When a drone's front and rear arms are folded straight down for carrying, something under the hub has to stop them. Please design that stop.

Datum: hub centre line and the lower plate's underside; radii run outward along the arm. The plate is 3 mm thick and ends at radius 170. Above it are two M3 threads, 9 mm deep, at radius 166 and 15.5 mm either side of the arm's line.

The folded arm ends in a 32 mm round sleeve, with a flat about 14 mm wide along its inner side. The sleeve's inner side passes radius 174 at 21 mm below the plate, and leans 4° outward going down. A self-adhesive rubber bumper, 12 x 12 x 3 mm, goes between sleeve and stop at that point.

A 50 N knock on the arm's end presses the bumper inward with 780 N. Outdoor use; 600 pieces a year.

The push acts 21 mm below the plate and tries to peel the stop off at its outer edge. The shape answers that with a flange and a gusset.

The flange is 5 mm thick and 38 mm wide, with holes for the two bracket screws. It runs inward to radius 146, so its heel bears on the plate 20 mm behind the screws. The push is square to the sleeve, so it points 4° downward, and its line passes 23.1 mm from the heel. The screws then share 780 x 23.1 / 20 = 901 N, about 450 N each.

The gusset is 12 mm wide, as wide as the bumper. Its outer face leans 4°, so the bumper lies flat against the sleeve's line. It is about 24 mm deep at the flange, where the bending stress is only about 12 MPa, and tapers to 6 mm at the toe.

I mill it from 6061: the profile from the side, then the flange on both sides of the gusset. Bent sheet would need an added rib to be as stiff.

CAD program (build123d, mm):

```python
"""Fold stop. A gusset on the two outer screws of a root bracket; it carries the bumper that the folded arm rests on."""

import math
from build123d import *

m3_clear = 3.4
lower_z = 492
bracket_w = 38
bracket_screws = [(r, t) for r in (136, 166) for t in (-15.5, 15.5)]
pivot_r = 176
pivot_z = 501
dihedral, axis_rise = 4, 12  # the tube's axis passes above the pivot
fold_range = 90
bumper_x = 30
bumper_size = (12, 12, 3)
fold_stop_heel, fold_stop_t, fold_stop_toe = 146, 5, 6
sleeve_d = 32
DOWN = (Align.CENTER, Align.CENTER, Align.MAX)


def drill(points, d, z, depth):
    """Flat-bottomed holes in the piece being built, from the level z downward (upward if depth is negative)."""
    return [Solid.make_cylinder(d / 2, abs(depth), Plane((x, y, min(z, z - depth)))) for x, y in points]


bumper_place = Pos(pivot_r, 0, pivot_z - lower_z) * Rot(0, fold_range - dihedral, 0) * Pos(bumper_x, 0, axis_rise - sleeve_d / 2 - bumper_size[2])

toe = (bumper_place * Pos(bumper_size[0] / 2 + 1, 0, 0)).position
top = toe.X + toe.Z * math.tan(math.radians(90 + dihedral - fold_range))
with BuildPart() as stop:
    with BuildSketch(Plane.XZ):
        Polygon((fold_stop_heel, 0), (fold_stop_heel, -fold_stop_t), (toe.X - fold_stop_toe, toe.Z), (toe.X, toe.Z), (top, 0), align=None)
    extrude(amount=bracket_w / 2, both=True)
    with Locations(*[(pivot_r, s * (bumper_size[1] + bracket_w) / 2, -fold_stop_t) for s in (-1, 1)]):
        Box(80, bracket_w, 40, align=DOWN, mode=Mode.SUBTRACT)
    add(drill(bracket_screws[2:], m3_clear, 0, fold_stop_t), mode=Mode.SUBTRACT)

result = stop.part
```
